A small indoor delivery robot stands at the front on one swivel caster. This part carries the caster between the two side plates of the frame. Datum: the swivel axis, x across, y rearward.

- Caster: 66 mm square plate underneath, four 6.6 mm holes on a 50 mm square. A 2 mm sheet lies between. The wheel touches the floor 30 mm off the swivel axis, on any side.
- Side plates: 10 mm aluminium, inner faces at x = ±154. Each has a level seat for the part, closed at y = +35 and open to the front. A hook reaches 28 mm forward, 10.3 mm above the seat, against the upward load. Two M5 threads go down into the seat, in the middle of the plate's thickness, at y = −3 and −25.
- A sensor carrier hangs below on four M4 studs, 8 mm long, at x = ±120, y = ±22.
- Load: 150 N upward at rest, 650 N when braking over a sill. The sensors aim from this part, so it should give less than 0.5 mm.
- Dry indoor use; 100 a year.

This is a short beam with threads in it, so I saw it from bright-drawn 70 × 10 mm flat steel and drill everything straight through. Hot-rolled flat can be 10.5 mm thick and would not pass under the hooks. The 70 mm width covers the caster's plate. The length of 328 mm reaches the outer faces of the side plates.

With 325 N at each end and the caster's screws 134 mm inboard of the plates' middles, the moment is 43.5 N m. Two M6 holes leave 58 mm of width there, so the stress is about 45 MPa. The middle gives about 0.34 mm. Aluminium of the same section would give three times that and miss the limit.

The M6 and M4 holes are tapped in the bar, so there are no nuts above it. Two 5.5 mm holes over each plate, 3 and 25 mm ahead of the swivel axis and clear of the hook, take M5 screws that clamp the bar to its seats. They carry the lift, stop the bar sliding out and hold its front edge down when the caster swings forward. They are loaded most with the wheel trailing: about 600 N on the screw nearer the hook, well under the 5 kN or so that a tightened M5 clamps with. The hooks stand 0.3 mm clear of the bar and catch it if the screws work loose. The middle would then give about 0.64 mm, over the limit, so the screws go in with thread-locking compound. It is blackened against rust.

CAD program (CadQuery, mm):

```python
"""Bridge."""

import cadquery as cq

CASTER_PITCH = 50
PLATE_X, PLATE_T = 154, 10
PLATE_MID, PLATE_OUT = PLATE_X + PLATE_T / 2, PLATE_X + PLATE_T
BRIDGE_W = 70
BRIDGE_T = 10
BRIDGE_SCREWS = (3, 25)
SENSOR_POSTS = (240, 44)


def corners(width, length, at=(0, 0)):
    return [(at[0] + x * width / 2, at[1] + y * length / 2) for x in (-1, 1) for y in (-1, 1)]


def cross_bar(half, width, height, taps, clear=()):
    """A sawn bar across the robot: threads and clearance holes (d, spots) down through it."""
    bar = cq.Workplane("XY").box(2 * half, width, height, centered=(True, True, False))
    for d, spots in (*taps, *clear):
        bar = bar.faces(">Z").workplane(origin=(0, 0, 0)).pushPoints(spots).hole(d)
    return bar


BRIDGE = (PLATE_OUT, BRIDGE_W, BRIDGE_T, [(6, corners(CASTER_PITCH, CASTER_PITCH)), (4, corners(*SENSOR_POSTS))], [(5.5, [(s * PLATE_MID, -y) for s in (1, -1) for y in BRIDGE_SCREWS])])

result = cross_bar(*BRIDGE)
```
